This conductor brings 125 A from the top busbar to a fuse contact in a switch made 50,000 times a year. Measured from the bars' front face and the unit's middle (x right, y rearward, z up), the contact is riveted with a 3 mm rivet to a face at y -42, x -12.5, z 74.4; the bar's upper edge is at z 72.5 and it is 12 to 30 mm wide; a 7.2 mm coil spring at x -7.5, z 65.7 presses the conductor on the bar with 85 N, from a post 1.6 mm wide and 7.2 high that is tied to a wall on its right; and the conductor passes a plate, front face at y -26, through an opening 13.4 mm wide at x -7.5, z 39.3 to 72.5. Without a bar it must come to rest on that plate, standing 1 mm proud of the bar's face, and the housing's side wall is at x -24.2.

At 125 A a strip of 12 × 3 mm carries 3.5 A/mm². ETP copper, cut and bent in a progressive die and then silvered, suits both the current and the sprung contact on the bar.

The strap runs down from the contact, turns back through the opening at z 41.4 and turns up again. Its foot so lies before most of the height of a 30 mm bar, and the spring still presses within the height of a 12 mm one. The inside bend radius is 3 mm, one thickness.

The spring's post stands in the direct way, so the strap swings left round it, with 3 mm between its edge and the post's left side, and keeps about 12 mm of width. At the rivet it is 16 mm wide, so the hole costs no section. Ears make the leg 15.2 mm wide just before the plate. They overlap the opening by 0.9 mm at each side and stop the strap when no bar is there.

The part in CadQuery (millimetres):

```python
"""Feed strap L1."""

from math import dist
import cadquery as cq

HALF_W = 26
PIVOT = (-65.6, -91.6)
FUSE_X = 12.5
FUSE_Z = 40
BLADE_Y = -56
BODY_END = 27
BODY_BACK = BLADE_Y + 8
GUARD = round(PIVOT[1] + dist(PIVOT, (BODY_BACK, FUSE_Z + BODY_END)) + 0.35, 1)
GUARD_T = 1.35
JAW_W = 9.5
RIVET_HOLE = 3.1
FEED_JAW = (-FUSE_X, GUARD + GUARD_T + JAW_W / 2)
BAR_PITCH = 60
BAR_TOP = 12.5 + BAR_PITCH
THIN_BAR = 5
PLATE_F = -26
FOOT_GIVE = 1
FOOT_X = -7.5  # where the pressure spring stands
TONGUE_Y = -55
STRAP_W, STRAP_T, STRAP_Y, LEG_DROP, EAR = 12, 3, -43, 31.1, (15.2, -30)
PAD_BACK = STRAP_Y + FOOT_GIVE
PAD_END = 81
LEG = BAR_TOP - LEG_DROP
FOOT_END = BAR_TOP - 0.5


def row(z, x, width=STRAP_W):
    return z, x - width / 2, x + width / 2


ROWS = (row(PAD_END, -FUSE_X), row(79, -FUSE_X), (74, -23.3, -6.5), (69.8, -23.3, -6.5), row(69.6, -17.3), row(62, -17.3), (58, -23.3, -8),
        (50, -16.8, -1.5), row(46, FOOT_X))


def box(u0, u1, v0, v1):
    return (u0, v0), (u1, v0), (u1, v1), (u0, v1)


def rib(y0, y1, outline):
    """Outline (x, z), from y0 to y1."""
    return cq.Workplane("XZ", origin=(0, y0, 0)).polyline(outline).close().extrude(y0 - y1)


def trough(y0, y1, z0, z1, radius):
    """A block across the strap, with its lower edges rounded."""
    return (
        cq.Workplane("YZ")
        .polyline(box(y0, y1, z0, z1)).close()
        .extrude(HALF_W, both=True)
        .faces("<Z").edges("|X").fillet(radius)
    )


# the bent strip: pad, leg and foot
strip = trough(PAD_BACK, FOOT_GIVE, LEG - STRAP_T / 2, PAD_END, 2 * STRAP_T).cut(
    trough(PAD_BACK + STRAP_T, FOOT_GIVE - STRAP_T, LEG + STRAP_T / 2, PAD_END + STRAP_T, STRAP_T)
)

# the foot turns back up; ears on its leg stop it on the rear plate
plan = [(left, z) for z, left, _ in ROWS] + [(right, z) for z, _, right in reversed(ROWS)]
z, left, right = ROWS[-1]
outline = (
    rib(TONGUE_Y, EAR[1], plan)
    .union(rib(TONGUE_Y, EAR[1], box(left, right, LEG - STRAP_T, z)))
    .union(rib(EAR[1], PLATE_F, box(FOOT_X - EAR[0] / 2, FOOT_X + EAR[0] / 2, LEG - STRAP_T, LEG + STRAP_T)))
    .union(rib(PLATE_F, THIN_BAR, box(left, right, LEG - STRAP_T, FOOT_END)))
)

rivet_hole = (
    cq.Workplane("XZ", origin=(FEED_JAW[0], PAD_BACK + STRAP_T / 2, FEED_JAW[1]))
    .circle(RIVET_HOLE / 2)
    .extrude(STRAP_T, both=True)
)

result = strip.intersect(outline, clean=True).cut(rivet_hole)
```
